A pneumatic cylinder is closed at its rear by this cap, which must hold 0.7 MPa and also stop a piston that presses on it with 800 N through a central boss 16 mm across. Measured from the housing's rear face, in mm, its seat is a 42.03 bore ending at a shoulder at 8, with a 39.5×1.5 O-ring to seal it; a DIN 472 42×1.75 retaining ring sits in a groove from 2 to 3.95, and a mounting spigot takes the first 2. The cap goes in from behind, before the ring, and 1,200 a year are needed for indoor machines.

Air pushes on the cap with 0.7 × π/4 × 42.03² = 971 N, all of it taken by the retaining ring. A plain disc is enough, turned from 7075-T6 bar and anodised.

Its thickness follows from fitting the ring. Pushed against the shoulder at 8 mm, a disc 4.05 mm thick leaves the whole groove free; in use it slides back onto the ring.

The piston's push is the harder bending case. For a disc supported at its rim, 3 × 800 / (2π × 4.05²) × (1 + 1.3 ln(21/8)) gives about 52 MPa, low for this alloy.

The O-ring groove is 2 mm wide with a 39.7 mm floor, midway in the edge, and squeezes the cord by about 22%. Both faces are alike, so the cap can't be fitted the wrong way round. The diameter of 41.95 mm slides into the seat by hand.

CAD program (build123d, mm):

```python
"""Rear cap. Both faces are alike, so it goes in either way round.

z = 0 is the cap's own rear face; SEAT_Z and RING_Z are measured from the housing's.
"""

from build123d import *

FINE_EDGE = 0.2
BORE = 40
SEAT_Z = 8
RING_Z = 2
RING_GROOVE_WIDTH = 1.95
CAP_D = 41.95
CAP_LENGTH = SEAT_Z - RING_Z - RING_GROOVE_WIDTH  # pushed onto its shoulder, the cap leaves the whole groove free
CAP_GROOVE_D, CAP_GROOVE_WIDTH = 39.7, 2
ON_BASE = (Align.CENTER, Align.CENTER, Align.MIN)
OUTWARD = (Align.MIN, Align.CENTER)

with BuildPart() as cap:
    Cylinder(CAP_D / 2, CAP_LENGTH, align=ON_BASE)
    chamfer(cap.edges().filter_by(GeomType.CIRCLE), FINE_EDGE)
    with BuildSketch(Plane.XZ):
        with Locations((CAP_GROOVE_D / 2, CAP_LENGTH / 2)):
            Rectangle(BORE, CAP_GROOVE_WIDTH, align=OUTWARD)
    revolve(axis=Axis.Z, mode=Mode.SUBTRACT)

result = cap.part
```
